Link between shoulder and elbow of a 5 kg robot arm, on one side only. Origin on the shoulder axis, which runs along y; z points to the elbow axis, 390 away; x rearward, mm.

- Shoulder reducer: 115 ring, face y −66, 16 M5 on 100, screwed from outside; 433 N m peak.
- Elbow reducer: 90 ring, face y −62, 16 M4 on 77, likewise; 178 N m peak.
- Clearance: turret up to y −55.5, elbow housing up to y −51.5.
- Shoulder stop block: foot 64×25, bottom y −76, centre x −4.5, z 101, long side 18° off level with its front end low; two M6 48 apart. Crash force up to 22 kN on its head, y −40 to −24.
- Elbow stop pin: 16 diameter, 36 deep from y −66, at x −47.7, z 313.7; 10 kN. Its neck needs a 20 mm clear bore to bend.
- Conduit bridge, 106×16: outer face y −112, two M5 90 apart at z 206.
- Indoors; 300 a year.

The two reducer faces and the clearances push the arm outward between its hubs, so it is cranked: its inner face steps from y −56.5 at the shoulder to −62, and back to −52.5 at the elbow. A sand casting in heat-treated A356 gives this bent, hollow shape at a price that 300 a year can bear. Both sides are then milled.

The beam is 121 mm wide and 50 mm thick. Three pockets, open on the inside, leave side walls of 7 to 8 mm and ribs about 6 mm thick at their tips. At 433 N m the side walls see about 433/0.114 = 3.8 kN each, or 12 MPa. A crash on the stop block is worse: 22 kN at 97.5 mm from the shoulder axis makes 2.1 kN m, which puts up to about 19 kN on each wall, or 60 MPa. The casting yields at about 165 MPa, so stiffness and casting set the thickness.

Round recesses outside bring the reducer screws down to 14.5 and 16.5 mm of metal. The stop block's foot lies in a milled slot, 64.2 mm long, which takes the side force off its screws. The pin stands in a 20 mm well. A round channel runs down the outside.

The model, in CadQuery:

```python
"""Upper arm."""

import math
import cadquery as cq

ARM_LENGTH = 390
RANGE = {"J1": (-170, 170), "J2": (-98, 80), "J3": (-80, 95), "J4": (-180, 180), "J5": (-120, 120), "J6": (-360, 360)}
DRAFT = 1.1  # on cast and moulded faces along the pull
LEAD_IN = 0.5
EDGE_BREAK = 0.4
PITCH = {3: 0.5, 4: 0.7, 5: 0.8, 6: 1, 8: 1.25}
CLEAR = {3: 3.4, 4: 4.5, 5: 5.5, 6: 6.6, 8: 9, 10: 11}
INDEX_WIDTH, INDEX_DEPTH, INDEX_LENGTH = 2, 1.2, 8
GEAR = {"J2": dict(length=42, inner=115, screw=5, inner_pcd=100, inner_n=16),
        "J3": dict(length=34, inner=90, screw=4, inner_pcd=77, inner_n=16)}
STOP_PIN = {"J3": dict(foot=16, seat=36)}  # diameter and length of foot
STOP_PAST = 1
STOP_RELIEF = (10, 3)
STOP_THICK = 25
STOP_FOOT = (64, 12)
STOP_HEAD = (26, 16)
STOP_HEIGHT = 52
STOP_PAD, STOP_SCREWS, STOP_SLOT, STOP_SLOT_FLOOR, STOP_GAP = 4, 48, (34, STOP_FOOT[0] + 0.2, 4.5), -76, 4  # the gap also clears the turret's sloping back
HEAD_R = 81
J2_LUG = (98, 10, -24)
J2_LUG_ANGLE = 117
HUB_R, ARM_HALF, ARM_PARTING, ARM_EDGE = 80, 60.5, -68, 4
NECK_R = 60
ARM_INNER = [(-56.5, -90), (-56.5, 82), (-62, 116), (-62, 290), (-52.5, 328), (-52.5, 460)]
ARM_OUTER = [(-84, 460), (-84, 386), (-112, 342), (-112, 36), (-86, 10), (-86, -90)]
CHANNEL_R, CHANNEL_DEPTH, ARM_WALL = 42, 16, 8
CHANNEL = [(0, ARM_OUTER[2][0] + CHANNEL_DEPTH - CHANNEL_R)]
RECESS = {"J2": (63, -80.5), "J3": (46, -78.5)}
RECESS_DRAFT, RECESS_BLEND, CHANNEL_BLEND = 7, 2.5, 8
ARM_POCKETS, POCKET_R, POCKET_DRAFT = [(131, 179), (185, 233), (239, 287)], 5, 2  # slim ribs and corners, so that the walls feed their junctions
J3_STOP_AT = (90, 32)  # radius, and degrees ahead of the arm's line
J3_STOP_WELL = (20, 13.5)  # room for the pin's neck to bend
SADDLE_Z = 206
SADDLE_SCREWS = 90

J2_ARM_SEAT = (0, -24, 0)
J3_ARM_SEAT = (0, -28, ARM_LENGTH)
J2_STOP_ANGLE, J2_STOP_WIDTH = J2_LUG_ANGLE + RANGE["J2"][0] - STOP_PAST, STOP_HEAD[0] + 2 * STOP_PAD
J2_STOP = (
    cq.Workplane("XZ", origin=(0, STOP_SLOT_FLOOR, 0))
    .transformed(rotate=(0, 0, 90 + J2_STOP_ANGLE))
    .center(HEAD_R + STOP_GAP + STOP_THICK / 2, -J2_LUG[1] - J2_STOP_WIDTH / 2)
    .plane
)
J3_STOP = (-J3_STOP_AT[0] * math.sin(math.radians(J3_STOP_AT[1])),
           ARM_INNER[-1][0] - J3_STOP_WELL[1],
           ARM_LENGTH - J3_STOP_AT[0] * math.cos(math.radians(J3_STOP_AT[1])))


def turned(profile, at):
    """Revolves (radius, y) points about the line along Y through a point."""
    return cq.Workplane("XY", origin=at).polyline(profile).close().revolve(360, (0, 0), (0, 1))


def bore(at, d, depth):
    """A bore toward -Y with a lead-in at its mouth."""
    r = d / 2
    return turned([(0, 0), (r + LEAD_IN, 0), (r, -LEAD_IN), (r, -depth), (0, -depth)], at)


def tapped(at, d, depth):
    """A blind tapped hole toward -Y, with its pilot."""
    pilot, deep = d - PITCH[d], depth + 3 * PITCH[d]
    return turned([(0, 0), (d / 2, 0), (d / 2, -depth), (pilot / 2, -depth), (pilot / 2, -deep), (0, -deep - 0.3 * pilot)], at)


def index_mark(x, y, z):
    """The groove by which an axis is set to zero."""
    return cq.Workplane("XZ", origin=(x, y, z)).circle(INDEX_WIDTH / 2).extrude(INDEX_LENGTH)


def channel(r):
    return cq.Workplane("XY").pushPoints(CHANNEL).circle(r).extrude(ARM_LENGTH)


def arm_outline():
    """The hub and the arm, blended at the neck, on the parting plane."""
    neck_z = math.sqrt((HUB_R + NECK_R) ** 2 - (ARM_HALF + NECK_R) ** 2)
    k = HUB_R / (HUB_R + NECK_R)
    hub_x, hub_z = k * (ARM_HALF + NECK_R), k * neck_z
    return (
        cq.Workplane("XZ", origin=(0, ARM_PARTING, 0))
        .moveTo(ARM_HALF, neck_z)
        .lineTo(ARM_HALF, ARM_LENGTH)
        .threePointArc((0, ARM_LENGTH + ARM_HALF), (-ARM_HALF, ARM_LENGTH))
        .lineTo(-ARM_HALF, neck_z)
        .tangentArcPoint((-hub_x, hub_z), relative=False)
        .threePointArc((0, -HUB_R), (hub_x, hub_z))
        .tangentArcPoint((ARM_HALF, neck_z), relative=False)
        .close()
    )


def arm_body():
    outer = ARM_OUTER[2][0]
    crank = (
        cq.Workplane("YZ", origin=(-2 * HUB_R, 0, 0))
        .polyline(ARM_INNER + ARM_OUTER)
        .close()
        .extrude(4 * HUB_R)
        .edges("|X")
        .filter(lambda e: e.Center().y < ARM_PARTING and 0 < e.Center().z < ARM_LENGTH)
        .fillet(20)
    )
    body = (
        arm_outline().extrude(ARM_PARTING - outer + 1, taper=DRAFT)
        .union(arm_outline().extrude(ARM_PARTING - ARM_INNER[-1][0] - 1, taper=DRAFT))
        .intersect(crank)
    )
    body = (
        body.edges("not |X")
        .filter(lambda e: e.BoundingBox().ymax < ARM_PARTING - 5)
        .fillet(ARM_EDGE)
        .cut(channel(CHANNEL_R))
    )
    slope = math.tan(math.radians(RECESS_DRAFT))
    for (r, floor), z in zip(RECESS.values(), (0, ARM_LENGTH)):
        high = floor - outer + 1
        body = body.cut(turned([(0, 0), (r, 0), (r + high * slope, -high), (0, -high)], (0, floor, z)))
    body = (
        body.edges("|Z")
        .filter(lambda e: abs(e.Center().x) < CHANNEL_R and e.Center().y < outer + 0.1)
        .fillet(CHANNEL_BLEND)
    )
    for (r, floor), z in zip(RECESS.values(), (0, ARM_LENGTH)):
        off_wall = lambda p: math.hypot(p.x, p.z - z) - r - (floor - p.y) * slope
        body = (
            body.edges()
            .filter(lambda e: abs(off_wall(e.positionAt(0.5))) < 0.01 and e.BoundingBox().ymax < floor - 1)
            .fillet(RECESS_BLEND)
        )
    return body


def arm_pocket(z0, z1):
    outline = cq.Sketch().rect(2 * (ARM_HALF - ARM_WALL + 1), z1 - z0).vertices().fillet(POCKET_R)
    return (
        cq.Workplane("XZ", origin=(0, ARM_INNER[0][0], (z0 + z1) / 2))
        .placeSketch(outline)
        .extrude(ARM_INNER[0][0] - ARM_OUTER[2][0] - ARM_WALL, taper=POCKET_DRAFT)
        .faces("<Y")
        .edges()
        .fillet(3)
        .cut(channel(CHANNEL_R + ARM_WALL))
    )


arm = arm_body()
for z0, z1 in ARM_POCKETS:
    arm = arm.cut(arm_pocket(z0, z1))

# J3 stop: well and seat
stop_x, stop_y, stop_z = J3_STOP
pin = STOP_PIN["J3"]
arm = arm.cut(bore((stop_x, stop_y + J3_STOP_WELL[1], stop_z), *J3_STOP_WELL))
arm = arm.cut(bore(J3_STOP, pin["foot"], pin["seat"]))

# break the border of the inner faces, but not the folds between them
arm = (
    arm.faces("%PLANE")
    .filter(lambda f: f.normalAt().y > 0.9 and f.Center().y > ARM_INNER[2][0] - 1)
    .edges()
    .filter(lambda e: all(abs(e.Center().z - z) > 0.01 for _, z in ARM_INNER[1:-1]))
    .chamfer(EDGE_BREAK)
)

# J2 stop: slot and screws
arm = arm.cut(
    cq.Workplane(J2_STOP)
    .rect(*STOP_SLOT[:2])
    .extrude(-STOP_HEIGHT)
    .edges("|Y")
    .fillet(STOP_SLOT[2])
)
for y in (-STOP_SCREWS / 2, STOP_SCREWS / 2):
    arm = arm.cut(tapped(J2_STOP.toWorldCoords((0, y, 0)).toTuple(), 6, 14.5))

# reducer bores, and clearance holes from the recesses to the reducers' inner rings
for joint, seat, face in (("J2", J2_ARM_SEAT, ARM_INNER[0][0]), ("J3", J3_ARM_SEAT, ARM_INNER[-1][0])):
    g = GEAR[joint]
    z = seat[2]
    end = seat[1] - g["length"]
    floor = RECESS[joint][1]
    arm = arm.cut(bore((0, face, z), g["inner"], face - end))
    arm = arm.cut(
        cq.Workplane("XZ", origin=(0, floor, z))
        .polarArray(g["inner_pcd"] / 2, 0, 360, g["inner_n"])
        .circle(CLEAR[g["screw"]] / 2)
        .extrude(-(end - floor + 0.5))
    )

# saddle screws
arm = arm.cut(
    cq.Workplane("XZ", origin=(0, ARM_OUTER[2][0], SADDLE_Z))
    .pushPoints([(-SADDLE_SCREWS / 2, 0), (SADDLE_SCREWS / 2, 0)])
    .circle(5 / 2)
    .extrude(-(ARM_WALL + 0.5))
)

# relief under the J3 stop's seat
arm = arm.cut(
    cq.Workplane("XZ", origin=(stop_x, stop_y - pin["seat"], stop_z))
    .circle(STOP_RELIEF[0] / 2)
    .extrude(STOP_RELIEF[1] + 0.5)
)

arm = arm.cut(index_mark(-(HUB_R + INDEX_WIDTH / 2 - INDEX_DEPTH), ARM_INNER[0][0], 0))
arm = arm.cut(index_mark(ARM_HALF + INDEX_WIDTH / 2 - INDEX_DEPTH, ARM_INNER[-1][0], ARM_LENGTH))

result = arm
```
